- Links a servo arm to the horn of a drone's control surface, outside under the wing, in grass and damp.
- Datum: the centre of the hole in the servo arm. The horn's pin is 64.3 mm aft of it, and the horn's middle is 2.5 mm nearer the wing tip than the arm's.
- Servo arm: 1.5 mm thick, hole 1.7 mm, free on both faces.
- Clevis at the horn: 20 mm from its pin to its mouth, threaded M1.6, taking 7 mm of rod at the nominal setting. The neutral must be adjustable by a few millimetres and then locked.
- Load: push or pull at servo stall, 18 N in neutral and up to 22.5 N with the arm fully turned, where its lever on the rod shrinks from 10 to 8.0 mm.
- The arm turns 31° each way. No loose fastener at the arm.
- 300 a year, two for each aircraft.

The clevis's M1.6 thread sets the wire at 1.6 mm, which also turns in the arm's 1.7 mm hole. It buckles at π² × 193,000 × 0.32 / 64.3² = 148 N, 6.6 times the highest stall load. The rod runs 2.5 mm beside the arm's middle, which bends it with 22.5 × 2.5 / 0.40 = 141 MPa, below the 205 MPa at which annealed 304 yields. Stainless 304 stands the damp without plating.

A Z-bend holds the rod in the arm with no extra part. The wire crosses the arm over a 5 mm jog and turns back in a 6 mm tail. Both bends have a 1.6 mm radius on the centre line, so 1.8 mm stays straight between them, enough for the 1.5 mm arm.

From the arm's hole the rod runs 51.3 mm aft, which puts 7 mm into the clevis. The last 10 mm are threaded, leaving room for a lock nut and for setting the neutral.

The model, in FreeCAD:

```python
"""Pushrod."""

import math
import FreeCAD as App
import Part
from FreeCAD import Vector

HINGE_Z = 5
SERVO_W = 12.2
ARM_X = 200
SERVO_Y = 64
ARM = 10
HORN = 15
ROD_D = 1.6
ROD_JOG = 5
ROD_TAIL = 6
CLEVIS_L = 20
CLEVIS_GRIP = 7
HORN_X = ARM_X + ROD_JOG / 2
ARM_PIN, HORN_PIN = Vector(ARM_X, SERVO_Y, SERVO_W / 2 - ARM), Vector(HORN_X, 0, HINGE_Z - HORN)
LINK = math.hypot(ARM_PIN.y - HORN_PIN.y, ARM_PIN.z - HORN_PIN.z)
ROD_L = LINK - CLEVIS_L + CLEVIS_GRIP


def pushrod_path():
    """From the tail of the Z-bend, through the servo arm at the origin, aft to the clevis."""
    return [
        Vector(-ROD_JOG / 2, ROD_TAIL, 0),
        Vector(-ROD_JOG / 2, 0, 0),
        Vector(ROD_JOG / 2, 0, 0),
        Vector(ROD_JOG / 2, -ROD_L, 0),
    ]


tail, bend_1, bend_2, end = pushrod_path()
along_x, along_y = Vector(ROD_D, 0, 0), Vector(0, ROD_D, 0)
mid = (along_x + along_y) * (1 - math.sqrt(0.5))  # from a corner to the middle of its arc

path = Part.Wire([
    Part.LineSegment(tail, bend_1 + along_y).toShape(),
    Part.Arc(bend_1 + along_y, bend_1 + mid, bend_1 + along_x).toShape(),
    Part.LineSegment(bend_1 + along_x, bend_2 - along_x).toShape(),
    Part.Arc(bend_2 - along_x, bend_2 - mid, bend_2 - along_y).toShape(),
    Part.LineSegment(bend_2 - along_y, end).toShape(),
])
profile = Part.Wire([Part.makeCircle(ROD_D / 2, tail, Vector(0, -1, 0))])
rod = path.makePipeShell([profile], True, False)

result = rod
Part.show(result)
```
